When a vacuum lifter lands, its suction pads rise on their M12 guide bolts, and a stop on each bolt, 3200 a year, must end that stroke. Measured up from the pad's disc, it stands on a locknut 10.8 high and 18 across flats, which is tightened from the side, and a spring 28 outside and 23 inside must rest on it clear of the spanner; the end of the guide bush above, a ring from 13 to 20 across, is about 65.5 up when the pad hangs empty, must come at least 10 nearer for bowed sheets, and may not pass 52.5, where the upper springs go slack. The lifter weighs 282 kg and has 32 such stops.

The stop's top has to lie between 52.5 and 55.5 above the disc. A sleeve 43 long on the 10.8 locknut ends at 53.8, which leaves over 11 mm for bow and still keeps the upper springs pressed by 1.3.

At 3200 a year it is turned from bright free-cutting bar in one chucking and parted off to length. All steps fall toward one end, so no second set-up is needed.

The foot is a flange 30 across and 2 thick. It carries the spring above the nut, where a spanner can still get in from the side. A 22 mm pilot, 5 high, centres the spring. Above it the sleeve is 19 across, which leaves 2 a side to the coils and lands fully on the bush's end.

Strength is no issue: if the whole lifter came down on one sleeve, it would see 2766 N / 151 mm² = 18 MPa. The 13 mm bore slips over the bolt.

The part in CadQuery (millimetres):

```python
"""Stop sleeve. Stands on the locknut, whose top is z = 0, 10.8 above the pad's disc; the lower spring sits on its flange."""

import cadquery as cq

SEAT_D = 30
SEAT_BORE = 13
BUSH_PILOT_D = 22
BUSH_PILOT_H = 5
STOP_SLEEVE_D, STOP_SLEEVE_L, STOP_FLANGE_T = 19, 43, 2  # the sleeve ends the landing stroke, and its flange keeps the lower spring above the locknut's spanner


sleeve = (
    cq.Workplane("XY")
    .circle(SEAT_D / 2)
    .extrude(STOP_FLANGE_T)
    .faces(">Z")
    .workplane()
    .circle(BUSH_PILOT_D / 2)
    .extrude(BUSH_PILOT_H)
    .faces(">Z")
    .edges()
    .chamfer(1)
    .faces(">Z")
    .workplane()
    .circle(STOP_SLEEVE_D / 2)
    .extrude(STOP_SLEEVE_L - STOP_FLANGE_T - BUSH_PILOT_H)
    .faces(">Z")
    .workplane()
    .hole(SEAT_BORE)
)

result = sleeve
```
